A balancing cylinder swings on two trunnions, and this bracket holds the right-hand one to a post of the machine's frame. From the trunnion's centre, x forward and z up, with distances to the right taken from the cylinder's middle, a greased needle bearing of 40 × 62 × 22 mm starts 188 mm out, and a 2 mm thrust washer parts the bracket from the cylinder's face at 186 mm; the post ends 58 mm below the trunnion's centre, and its face lies 209 mm out and has M16 threads at (22, −85), (74, −85), (48, −145) and (100, −145) and 12 mm dowels at (18, −120) and (96, −114). The trunnion pulls forward with 18 kN, between 8° below level and 32° above, in an oily, dusty hall, and the maker builds 300 machines a year with one such bracket each.

The pull passes about 130 mm from the centre of the four screws, so it tries to turn the bracket with 18 × 0.13 = 2.3 kN m. Screw friction alone would have little to spare; two dowels back it up. One sits in a reamed hole, the other in a slot that points at the first, so their spacing may scatter.

The shape follows that load: a round hub for the bearing, widening downward into a 22 mm thick triangular plate that covers the screws. The hub is 43 mm thick, because the bearing starts 21 mm inside the post's face. On its 62 × 22 mm seat the bearing presses with 13 MPa, which ductile iron carries easily.

Behind the bearing a 56 mm bore leaves a shoulder for its ring and room for grease. An 88 mm seat outside takes a cap, and an M6 hole on top a grease nipple. The bracket is sand-cast solid; then bearing seat, dowel hole and slot are cut in one set-up.

The part in build123d (millimetres):

```python
"""Right bracket."""

import math
from functools import cache
from typing import NamedTuple
from build123d import *

STOCK = 3  # on every machined face of a casting
DRAFT = math.tan(math.radians(1.1))
SLOT_PLAY = 0.5  # a dowel has this much room each way along its slot
POINT = math.tan(math.radians(20))  # drill point of 140 degrees
PITCH = {3: 0.5, 4: 0.7, 5: 0.8, 6: 1, 8: 1.25, 10: 1.5, 12: 1.75, 16: 2, 20: 2.5, 24: 3}
CLEAR = {3: 3.4, 4: 4.5, 5: 5.5, 6: 6.6, 8: 9, 10: 11, 12: 13.5, 16: 17.5}
HEAD = {3: (5.5, 2.5), 4: (7, 3), 5: (8.5, 4), 6: (10, 5), 8: (13, 6), 10: (16, 8), 12: (18, 10), 16: (24, 14)}  # ISO 4762: head, key
PX = (1, 0, 0)
PY = (0, 1, 0)
PZ = (0, 0, 1)
TRUNNION_BEARING = (40, 62, 22)
THRUST_WASHER = (48, 74, 2)
SHELL_BOSS = 186
TRUNNION_GAP = THRUST_WASHER[2] + 0.1
BRACKET_IN = SHELL_BOSS + TRUNNION_GAP
BRACKET_FOOT, BRACKET_OUT, BRACKET_R, BRACKET_DROP, GREASE_ROOM = 209, 231, 56, 166, 56
BRACKET_SCREWS = [(22, -85), (74, -85), (48, -145), (100, -145)]
BRACKET_DOWELS = [(18, -120), (96, -114)]


def plane(at, out):
    """The face through at that looks toward out; its x is the product's x, or y if it looks along x."""
    out = Vector(out).normalized()
    along = Vector(PY) if abs(out.X) > 0.7 else Vector(PX)
    return Plane(at, x_dir=along - out * along.dot(out), z_dir=out)


def level(axis, height):
    return {"X": Plane.YZ.offset(height), "Y": Plane.XZ.offset(-height), "Z": Plane.XY.offset(height)}[axis]


def polar(radius, angle):
    return radius * math.cos(math.radians(angle)), radius * math.sin(math.radians(angle))


def oblong(u0, u1, v0, v1, r):
    """The corner circles of a rounded rectangle or a slot."""
    return list(dict.fromkeys([(u0 + r, v0 + r, r), (u1 - r, v0 + r, r), (u1 - r, v1 - r, r), (u0 + r, v1 - r, r)]))


def outline(circles, grow=0.0):
    """The face inside a band that runs anticlockwise round circles (u, v, r); a negative radius is a hollow bend."""
    circles = [(Vector(u, v), r + grow) for u, v, r in circles]
    if len(circles) == 1:
        return Face(Wire.make_circle(circles[0][1], Plane(circles[0][0])))
    pairs = list(zip(circles, circles[1:] + circles[:1]))
    normals = [math.degrees(math.atan2((b - a).Y, (b - a).X) - math.acos((r - s) / (b - a).length)) for (a, r), (b, s) in pairs]
    edges = []
    for k, ((a, r), (b, s)) in enumerate(pairs):
        start, end = normals[k - 1], normals[k]
        sweep = (end - start) % 360 if r > 0 else -((start - end) % 360)
        edges.append(Edge.make_three_point_arc(*(a + polar(r, start + sweep * t) for t in (0, 0.5, 1))))
        edges.append(Edge.make_line(a + polar(r, end), b + polar(s, end)))
    return Face(Wire(edges))


def lofted(axis, sections, ruled=True):
    """A solid through sections (height, circles, grow)."""
    with BuildPart() as body:
        loft([level(axis, height) * outline(circles, grow) for height, circles, grow in sections], ruled=ruled)
    return body.part


def boss(axis, circles, *heights, edge=0, draft=DRAFT, grow=0.0):
    """A drafted body from its root to its top, or from end through parting to end, with its free edges rounded."""
    root = heights[len(heights) - 2]
    with BuildPart() as body:
        add(lofted(axis, [(h, circles, grow - draft * abs(h - root)) for h in heights]))
        if edge:
            ends = [f for f in body.faces().filter_by(level(axis, 0)) if abs(getattr(f.center(), axis) - root) > 0.01]
            fillet([e for f in ends for e in f.edges()], edge)
    return body.part


def spun(profile, at=(0, 0, 0), out=PZ):
    """A body of revolution from corners (r, z), or (r, z, radius) where one is rounded."""
    face = plane(at, out)
    with BuildPart() as body:
        with BuildSketch(Plane(at, x_dir=face.x_dir, z_dir=-face.y_dir)) as half:
            add(Face(Wire.make_polygon([p[:2] for p in profile])))
            for r, z, radius in (p for p in profile if len(p) == 3):
                fillet(half.vertices().sort_by_distance((r, z))[0], radius)
        revolve(axis=Axis(at, out))
    return body.part


class Holes(NamedTuple):
    """Holes whose mouths, or screw seats, lie at these points of a face that looks toward out."""
    name: str
    at: list
    out: tuple
    d: float
    depth: float
    pitch: float = 0  # tapped
    reamed: bool = False
    sink: tuple = (0, 0)  # counterbore or spot face: diameter, height above the mouth

    @property
    def drill(self):
        """Diameter and full depth of the drilled hole."""
        if self.pitch:
            return round((self.d - self.pitch) * 10 + 0.01) / 10, self.depth + 2.5 * self.pitch
        return (self.d - 0.3, self.depth + 0.5) if self.reamed else (self.d, self.depth)

    def cutter(self):
        (core, deep), (wide, high) = self.drill, self.sink
        profile = [(0, -deep - POINT * core / 2), (core / 2, -deep), (core / 2, -self.depth), (self.d / 2, -self.depth), (self.d / 2, 0)]
        profile += [(wide / 2, 0), (wide / 2, high), (0, high)] if wide else [(0, 0)]
        return spun(list(dict.fromkeys(profile)))


class Seat(NamedTuple):
    """A milled bore, or with no depth a round face; it clears all metal up to above."""
    name: str
    at: list
    out: tuple
    d: float
    depth: float = 0
    lead: float = 0
    above: float = STOCK + 2
    island: float = 0  # a spigot that is left standing
    bored: bool = False  # a fit that lies too deep for a lead-in

    @property
    def fit(self):
        return bool(self.lead or self.bored)

    def cutter(self):
        r, inner = self.d / 2, self.island / 2
        mouth = [(r, -self.lead), (r + self.lead, 0), (r, 0)] if self.lead else []
        return spun([(inner, -self.depth), (r, -self.depth), *mouth, (r, self.above), (inner, self.above)])


class Flat(NamedTuple):
    """A milled face, or the floor of a pocket, with round corners."""
    name: str
    at: list
    out: tuple
    w: float
    h: float
    r: float = 32
    above: float = STOCK + 2

    def cutter(self):
        with BuildPart() as cut:
            extrude(outline(oblong(-self.w / 2, self.w / 2, -self.h / 2, self.h / 2, self.r)), self.above, dir=PZ)
        return cut.part


class Slot(NamedTuple):
    """A short milled slot that points toward what centres the piece; its flanks hold a dowel against turning."""
    name: str
    at: list
    out: tuple
    d: float
    depth: float
    toward: tuple

    def cutter(self):
        x, y, _ = plane(self.at[0], self.out).to_local_coords(Vector(self.toward))
        with BuildPart() as cut:
            with BuildSketch():
                SlotCenterToCenter(2 * SLOT_PLAY, self.d, rotation=math.degrees(math.atan2(y, x)))
            extrude(amount=-self.depth)
        return cut.part


def tapped(name, at, out, size, depth, **more):
    return Holes(name, at, out, size, depth, PITCH[size], **more)


def cleared(name, at, out, size, wall, sunk=0):
    """Clearance holes through a wall, counterbored or spot-faced by sunk."""
    return Holes(name, at, out, CLEAR[size], wall + 1, sink=(HEAD[size][0] + 2, sunk) if sunk else (0, 0))


def dowelled(at, out, d=10):
    """The two reamed holes of dowels that stand across a joint: in the face that looks toward out, and in its mate."""
    return [Holes("dowel holes", at, way, d, d + 2.5, reamed=True) for way in (out, tuple(-v for v in out))]


def slotted(holes, toward=(0, 0, 0)):
    """Slots in place of these dowel holes, in a piece that something else centres"""
    return [Slot("dowel slot", [at], holes.out, holes.d, holes.depth, toward) for at in holes.at]


def hole_and_slot(holes):
    """A piece sits on its first dowel with a reamed hole and on the second with a slot, so their distance may scatter"""
    return [holes._replace(name="dowel hole", at=holes.at[:1]), slotted(holes, holes.at[0])[1]]


def machine(features):
    """Cuts the features from the piece that is being built."""
    add([plane(at, feature.out) * cutter for feature in features for cutter in [feature.cutter()] for at in feature.at], mode=Mode.SUBTRACT)


def bracket_screws(s):
    return cleared("bracket screws", [(x, s * (BRACKET_FOOT + 20), z) for x, z in BRACKET_SCREWS], (0, s, 0), 16, 20 + STOCK, sunk=4)


def nipple_hole(s):
    return tapped("grease hole", [(0, s * (BRACKET_IN + TRUNNION_BEARING[2] / 2), BRACKET_R - 2)], PZ, 6, BRACKET_R - TRUNNION_BEARING[1] / 2, sink=(12, 3))


def bracket_cuts(s):
    """The machining of the bracket on the side s of the balancer."""
    out, inward = (0, s, 0), (0, -s, 0)
    return [bracket_screws(s), nipple_hole(s),
            Flat("foot", [(60, s * BRACKET_FOOT, -130)], inward, 300, 150, 20, above=26),
            *hole_and_slot(dowelled([(x, s * BRACKET_FOOT, z) for x, z in BRACKET_DOWELS], inward, 12)[0]),
            Seat("inner face", [(0, s * BRACKET_IN, 0)], inward, 130),
            Seat("bearing seat", [(0, s * BRACKET_IN, 0)], inward, TRUNNION_BEARING[1], TRUNNION_BEARING[2], 1, 1),
            Seat("cap seat", [(0, s * BRACKET_OUT, 0)], out, 88, 9, 0.5, 1),
            Seat("grease room", [(0, s * (BRACKET_OUT - 9), 0)], out, GREASE_ROOM, BRACKET_OUT - 8 - SHELL_BOSS, above=1)]


@cache
def bracket_skin(s):
    with BuildPart() as skin:
        add(boss("Y", [(0, 0, BRACKET_R), (14, 8 - BRACKET_DROP, 8), (134, 8 - BRACKET_DROP, 8)], STOCK - BRACKET_FOOT, -BRACKET_OUT, edge=5))
        add(boss("Y", [(0, 0, BRACKET_R - 2)], STOCK - BRACKET_FOOT, STOCK - BRACKET_IN))
        if s > 0:
            mirror(about=Plane.XZ, mode=Mode.REPLACE)
    return skin.part


s = -1

with BuildPart() as piece:
    add(bracket_skin(s))
    machine(bracket_cuts(s))

result = piece.part
```
